Once a robot track has been jacked level, the gap under each foot must be filled so that the jack screw no longer carries the load. The gap is nominally 4 mm, but differs with the floor. It lies between a foot 190 mm long and a floor plate. Three M16 screws cross it in a row, at -48, 0 and 48 mm along the foot. The middle one, the jack screw, is in place before the filler; the others follow, but stay in when the track is levelled again. The foot's outer edge is 48 mm outside that row, and the floor plate ends 67.5 mm inside it. The filler can only come in from the outer side. It carries up to 21 kN in compression, in a dusty hall. The track has 20 feet, and 100 tracks are built a year.

Since at least the jack screw stands in the gap, plain packing with holes cannot be fitted. I make a comb: a 190 × 110 mm plate with three slots, open on the side that leads, which slides in round the screws. The slots are 17.5 mm wide, like the foot's own holes, and end just past the screw row. That leaves a solid back 39 mm deep to hold the fingers together and to tap on.

About 17,200 mm² remain to bear the load. The two outer screws clamp the foot down through the shim, and add up to about 80 kN each if they are of class 8.8 and fully tightened. The mean pressure is then (21,000 + 2 × 80,000) / 17,200 = 10.5 MPa, and S235, which yields at 235 MPa, is ample. It is drawn 4 mm thick; laser cutting lets the same outline be cut from whichever sheet a floor needs. I blacken it, as a coat of paint would add an uncertain thickness under the load.

CAD program (OpenSCAD, mm):

```openscad
// Foot shim.

$fn = 96;

CLEAR = 17.5;  // ISO 273 medium, M16
FLOOR_Y = 532;
FOOT_L = 190;
FOOT_OUT = 580;
FOOT_SCREW_X = 48;
SHIM_W = 110;
SHIM_T = 4;
eps = 0.01;

edge = FLOOR_Y - FOOT_OUT;
r = CLEAR / 2;

module oblong(x0, x1, y0, y1, r) {
    translate([x0 + r, y0 + r])
        offset(r = r)
            square([x1 - x0 - 2 * r, y1 - y0 - 2 * r]);
}

// slot from the screw out through the edge of the shim
module window() {
    hull()
        for (y = [0, SHIM_W])
            translate([0, y, -eps])
                cylinder(r = r, h = SHIM_T + 2 * eps);
}

// slides in round the three screws
module foot_shim() {
    difference() {
        linear_extrude(SHIM_T)
            oblong(-FOOT_L / 2, FOOT_L / 2, edge, edge + SHIM_W, 8);
        for (k = [-1:1])
            translate([k * FOOT_SCREW_X, 0, 0])
                window();
    }
}

foot_shim();
```
